Three planet gears roll inside this piece, which is both the fixed ring gear and the middle of a reducer's housing; they have 48 teeth of module 0.3, 20 degrees and shift −0.3, measure 14.82 mm over the tips, and orbit at 9 mm radius between z = 7.7 and 16.1 from its front end. Aluminium end pieces with 35.01 mm (front) and 34.51 mm (rear) spigots enter 6.5 mm from shoulders 29 mm apart, each with four radial M2.5 countersunk screws, heads 5.6 mm, at z = 3.5 and 25, and a 2 mm dowel standing out 1 mm at z = 3.5 and 25.5, both at 225 degrees, with the first screws on top. The teeth take 7.2 N m at peak, with 0.016 mm of backlash per mesh, in grease; the outside may reach 44 mm, and 1,800 are made a year.

Orbit and planets fix the gear: a pitch diameter of 2 × (9 + 7.2) = 32.4 mm, so 108 teeth. Evenly loaded, the hollow flanks see about 400 MPa at the peak, which tempered 42CrMo4 carries without hardening. A quench would pull this thin ring out of round by more than the backlash.

So I turn it from tempered tube, broach the teeth straight through, and grind both recesses true to them in one holding. Blackening follows.

The outside is 40 mm, which leaves 3.5 mm of steel behind the tooth roots and 2.5 mm round the front spigot, enough to sink the screw heads just below the surface. The flanks run 0.04 mm past the planets' tips before the root is rounded, so the tip corners stay clear. Slots 1.55 mm deep and 2.06 mm wide, open to the ends, let the dowels slide in and line up the screw holes.

The part in FreeCAD (millimetres):

```python
"""Ring body. z = 0 is the front end. The teeth are cut in the body itself."""

import math
import FreeCAD as App
import Part
from FreeCAD import Vector

BREAK = 0.2  # broken edge
EDGE = 0.3  # chamfer
MODULE = 0.3
PRESSURE_ANGLE = 20
SUN_TEETH = 12
PLANET_TEETH = 48
RING_TEETH = SUN_TEETH + 2 * PLANET_TEETH
SHIFT = 0.3  # plus on the sun against undercut, minus on planets and ring
THINNING = 0.008  # off each tooth: 6.1 arcmin at the reducer's output, to which play in the planets' needle bearings adds 4.6 at most
TIP_CLEARANCE = 0.25 * MODULE
FORM_CLEARANCE = 0.04  # the ring's flanks run on past the planets' tips, which so stay out of its root fillets
ORBIT_R = MODULE * (SUN_TEETH + PLANET_TEETH) / 2
PLANET_TIP_D = MODULE * (PLANET_TEETH + 2 - 2 * SHIFT)
RING_TIP_D = MODULE * (RING_TEETH - 2)  # short tips clear the planets' root fillets
RING_D = 40
RING_L = 29
FRONT_RECESS_D, REAR_RECESS_D = 35, 34.5  # H6; they differ, so that the ring can't go on backwards
RECESS_L = 7.2
BODY_SCREWS = 4  # round each end
BODY_SCREW_HOLE_D = 2.7
COUNTERSINK_D = 6  # sinks the heads just below the curved face
FRONT_SCREW_Z = 3.5  # from the ring's front end
REAR_SCREW_Z = 4  # from the ring's rear end
DOWEL_ANGLE = 225
DOWEL_SLOT_W, DOWEL_SLOT_DEPTH, DOWEL_SLOT_L, DOWEL_SLOT_R = 2.06, 1.55, 4.8, 0.8  # inside the ring body; the corners clear a long dowel

ORIGIN, Z_AXIS = Vector(0, 0, 0), Vector(0, 0, 1)


def flank(teeth, shift, thinning, inner_d, outer_d, steps=4):
    """An involute flank from the inside out, as (radius, degrees from the middle of the tooth)."""
    alpha = math.radians(PRESSURE_ANGLE)
    base_r = MODULE * teeth / 2 * math.cos(alpha)
    half = (math.pi / 2 + 2 * shift * math.tan(alpha) - thinning / MODULE) / teeth + math.tan(alpha) - alpha
    first, last = (math.sqrt(max(d / 2 / base_r, 1) ** 2 - 1) for d in (inner_d, outer_d))
    rolls = [first + (last - first) * k / steps for k in range(steps + 1)]
    return [(base_r * math.hypot(1, t), math.degrees(half - t + math.atan(t))) for t in rolls]


def polar(r, degrees):
    return Vector(r * math.cos(math.radians(degrees)), r * math.sin(math.radians(degrees)), 0)


def spline(points):
    curve = Part.BSplineCurve()
    curve.interpolate(points)
    return curve.toShape()


def toothed(teeth, shift, thinning, inner_d, outer_d, first=0):
    """Outline of the room inside an internal gear, with a crest at the angle first. The roots are rounded."""
    side, pitch, edges = flank(teeth, shift, thinning, inner_d, outer_d), 360 / teeth, []
    (low_r, foot), (tip_r, tip) = side[0], side[-1]
    crest_r = tip_r + TIP_CLEARANCE
    for middle in (first + k * pitch for k in range(teeth)):
        edges.append(spline([polar(r, middle - a) for r, a in side]))
        edges.append(Part.Arc(polar(tip_r, middle - tip), polar(crest_r, middle), polar(tip_r, middle + tip)).toShape())
        edges.append(spline([polar(r, middle + a) for r, a in reversed(side)]))
        edges.append(Part.Arc(polar(low_r, middle + foot), polar(low_r, middle + pitch / 2), polar(low_r, middle + pitch - foot)).toShape())
    return Part.Face(Part.Wire(edges))


RING_GAPS = dict(teeth=RING_TEETH, shift=-SHIFT, thinning=-THINNING, inner_d=RING_TIP_D - 0.1, outer_d=2 * (ORBIT_R + FORM_CLEARANCE) + PLANET_TIP_D)
RING_FIRST_GAP = 180 / RING_TEETH


def round_body(shape):
    """Copies of a shape for each of the body screws round one end."""
    return [shape.rotated(ORIGIN, Z_AXIS, k * 360 / BODY_SCREWS) for k in range(BODY_SCREWS)]


# Half section, as (radius, z)
section = [
    (FRONT_RECESS_D / 2 + EDGE, 0),
    (RING_D / 2 - BREAK, 0),
    (RING_D / 2, BREAK),
    (RING_D / 2, RING_L - BREAK),
    (RING_D / 2 - BREAK, RING_L),
    (REAR_RECESS_D / 2 + EDGE, RING_L),
    (REAR_RECESS_D / 2, RING_L - EDGE),
    (REAR_RECESS_D / 2, RING_L - RECESS_L),
    (RING_TIP_D / 2 + EDGE, RING_L - RECESS_L),
    (RING_TIP_D / 2, RING_L - RECESS_L - EDGE),
    (RING_TIP_D / 2, RECESS_L + EDGE),
    (RING_TIP_D / 2 + EDGE, RECESS_L),
    (FRONT_RECESS_D / 2, RECESS_L),
    (FRONT_RECESS_D / 2, EDGE),
]
profile = Part.Face(Part.makePolygon([Vector(r, 0, z) for r, z in section + section[:1]]))
# The seam of the turned faces lies in the dowel slots and a tooth gap, so that it splits no face
ring = profile.rotated(ORIGIN, Z_AXIS, DOWEL_ANGLE).revolve(ORIGIN, Z_AXIS, 360)

for z in (FRONT_SCREW_Z, RING_L - REAR_SCREW_Z):
    hole = Part.makeCylinder(BODY_SCREW_HOLE_D / 2, RING_D - FRONT_RECESS_D, Vector(0, FRONT_RECESS_D / 2 - 1, z), Vector(0, 1, 0))
    # 90 degrees, run on 1 mm past the curved face
    sink_r = COUNTERSINK_D / 2 + 1
    sink = Part.makeCone(0, sink_r, sink_r, Vector(0, RING_D / 2 - COUNTERSINK_D / 2, z), Vector(0, 1, 0))
    for screw_hole in round_body(hole.fuse(sink)):
        ring = ring.cut(screw_hole)

for z, recess_d in ((0, FRONT_RECESS_D), (RING_L - DOWEL_SLOT_L, REAR_RECESS_D)):
    slot = Part.makeBox(2 * DOWEL_SLOT_DEPTH, DOWEL_SLOT_W, DOWEL_SLOT_L, Vector(recess_d / 2 - DOWEL_SLOT_DEPTH, -DOWEL_SLOT_W / 2, z))
    # the two upright edges inside the ring body
    corners = [e for e in slot.Edges
               if e.CenterOfMass.x > recess_d / 2 + 0.1 and abs(e.CenterOfMass.z - z - DOWEL_SLOT_L / 2) < 0.01]
    slot = slot.makeFillet(DOWEL_SLOT_R, corners)
    ring = ring.cut(slot.rotated(ORIGIN, Z_AXIS, DOWEL_ANGLE))

ring = ring.cut(toothed(**RING_GAPS, first=RING_FIRST_GAP).extrude(Vector(0, 0, RING_L)))

result = ring
Part.show(result)
```
